Air leaves a robot's dust bin through an opening in its rear face and enters a duct. The joint between them must not leak at 4 kPa of suction, although the bin is taken out every few days.

- Bin opening: 100 × 18 mm.
- The duct's flat flange lies in a window 110 × 28 mm.
- The duct's mouth in this flange is 88 × 10.4 mm. Its middle is 3.5 mm below the window's.
- The opening's middle is 0.5 mm below the window's.
- With the bin in place, the gap between flange and bin is 2.0 to 2.1 mm.
- The bin slides down across the joint. Its lower edge is bevelled.
- The seal stays with the duct. It meets dry air and fine dust.
- The force on the bin must stay low enough for a hand to push it home.

Quantity: 100,000 a year.

The gap varies by 0.1 mm and the push must be light, so the seal has to be soft and thick compared with that play. Foam 3 mm thick is squeezed by 30 to 33 %. It closes on both faces without pushing the bin hard. The foam must be closed-cell, as air passes through open cells even when they are squeezed this far. A soft grade takes about 20 kPa at this squeeze; on 109 × 27 − 100 × 18 = 1143 mm² that is about 23 N, and a hand easily overcomes the friction.

The frame measures 109 × 27 mm outside, 0.5 mm inside the window all round. Its opening is 100 × 18 mm, like the bin's, so the passage is not narrowed by more than the 0.5 mm offset. This leaves a band 4.5 mm wide on every side. The corners have 3 mm radius.

A flat shape in soft sheet is cut with a steel-rule die, the cheapest tool for it. The gasket is glued to the duct's flange. The bin wipes across it at each visit, so the foam will wear in time and must be replaceable.

The part in CadQuery (millimetres):

```python
"""Bin gasket."""

import cadquery as cq

WELL_Z = 57.5
OUTLET_L, OUTLET_H = 100, 18
PLENUM_HALF = 46
TANK_DECK = 30
TANK_GAP = 0.5

LOW_ROOF = TANK_DECK + TANK_GAP
WINDOW_HALF, WINDOW_SILL = PLENUM_HALF + 9, LOW_ROOF - 1
GASKET_T = 3


def pad(long, wide, r):
    return (
        cq.Workplane("XY")
        .rect(long, wide)
        .extrude(GASKET_T)
        .edges("|Z")
        .fillet(r)
    )


gasket = pad(2 * WINDOW_HALF - 1, WELL_Z - WINDOW_SILL - 1, 3).cut(pad(OUTLET_L, OUTLET_H, 3))

result = gasket
```
